- Closes the battery bay in the underside of a robotic mower. The owner opens it with a screwdriver.
- It lies in a rebate 5 mm deep, 71.1 x 166.6 mm, which widens to 91.1 mm at three pairs of screw points, 12.1 mm wide each. The bay's opening inside is 59.4 x 157.1 mm.
- Six 2.9 mm pan-head screws, 13 mm long with heads 2.4 mm high, enter the chassis in two rows 79 mm apart, at 73 mm pitch.
- A soft gasket, 67.5 x 163 mm outside, 3.5 mm wide and 3 mm thick, must be squeezed by a third against the rebate's floor.
- A foam pad, 48 x 120 x 8 mm, sits on the hatch, 8 mm off centre lengthwise. It presses the pack upward with about 29 N. The pack's underside is 8 mm above the chassis' outer face.
- Nothing may stand out below: wet grass brushes past.
- Rating and warning labels go on the outside.

ABS shrinks little and evenly, so a moulded plate this long stays flat enough for a soft gasket.

The hatch is a shallow tray. Its rim is 5 mm high and lands on the rebate's floor, so the screws can't crush the gasket. A ledge 2 mm below the rim holds the 3 mm gasket and squeezes it by a third. Inside the ledge the floor is 2.5 mm thick, which leaves 5.5 mm for the 8 mm pad. The pad's pressure of 5 kPa over a 60 mm span bends the floor with less than 3 MPa, also where the label fields take 0.25 mm off.

Six ears carry the screws outside the gasket, so no screw hole needs a seal. Their heads sink into 2.5 mm counterbores. The mould feeds the part through a small pip on the inside, clear of the pad, so the outer face stays clean.

The model, in CadQuery:

```python
"""Battery hatch, drawn at its place in the mower: z = 62 is the chassis' outer face, z points up into the bay, and the pad's middle lies at y = -8."""

import math
import cadquery as cq

DRAFT = 1
GATE_PIP = 2.4
CLEAR = {2.9: 3.3, 3: 3.4, 3.5: 3.9, 3.9: 4.4, 4: 4.5, 6: 6.6}
SUMP_Z = 62
HATCH_X, HATCH_Y, HATCH_T, HATCH_EAR_D = (139.5, 210), 83, 5, 11.5
HATCH_SCREWS = [(x, y) for x in (135, 214) for y in (-73, 0, 73)]
HATCH_GATE = (sum(HATCH_X) / 2, 58)  # inside, beside the pad
GASKET_W = 3.5
GASKET_SEAT = 2


def slope(degrees):
    return math.tan(math.radians(degrees))


def prism(x0, x1, y0, y1, z0, z1, r=0, grow=0):
    """An outline drawn from z0 to z1, narrowing by the draft."""
    plan = cq.Sketch().rect(x1 - x0 + 2 * grow, y1 - y0 + 2 * grow)
    if r:
        plan = plan.vertices().fillet(r + grow).reset()
    middle = ((x0 + x1) / 2, (y0 + y1) / 2, z0)
    return cq.Workplane("XY", origin=middle).placeSketch(plan).extrude(z1 - z0, taper=DRAFT)


top = SUMP_Z + HATCH_T

# The battery hatch with its six ears.
hatch = prism(*HATCH_X, -HATCH_Y, HATCH_Y, SUMP_Z, top, 0.8)
ear_r = HATCH_EAR_D / 2
for y in (-73, 0, 73):
    hatch = hatch.union(prism(135 - ear_r, 214 + ear_r, y - ear_r, y + ear_r, SUMP_Z, top, ear_r - 0.3))

gasket_plan = (HATCH_X[0] + 1.5, HATCH_X[1] - 1.5, 1.5 - HATCH_Y, HATCH_Y - 1.5)
hatch = hatch.cut(prism(*gasket_plan, top, top - GASKET_SEAT, 5, 0.2))
hatch = hatch.cut(prism(*gasket_plan, top, SUMP_Z + 2.5, 5, -GASKET_W - 0.2))

pip_h = HATCH_T - 2
hatch = hatch.union(
    cq.Workplane("XY", origin=(*HATCH_GATE, SUMP_Z + 2))
    .circle(GATE_PIP / 2 + pip_h * slope(DRAFT))
    .extrude(pip_h, taper=DRAFT)
)

screws = cq.Workplane("XY", origin=(0, 0, SUMP_Z)).pushPoints(HATCH_SCREWS)
hatch = hatch.cut(screws.circle(7.8 / 2).extrude(2.5, taper=DRAFT))
hatch = hatch.cut(
    cq.Workplane("XY", origin=(0, 0, SUMP_Z))
    .pushPoints(HATCH_SCREWS)
    .circle(CLEAR[2.9] / 2)
    .extrude(HATCH_T)
)

# fields for labels
hatch = hatch.cut(prism(163, 187, -66, -24, SUMP_Z, SUMP_Z + 0.25))
hatch = hatch.cut(prism(151, 199, -14, 70, SUMP_Z, SUMP_Z + 0.25, 3))

result = hatch
```
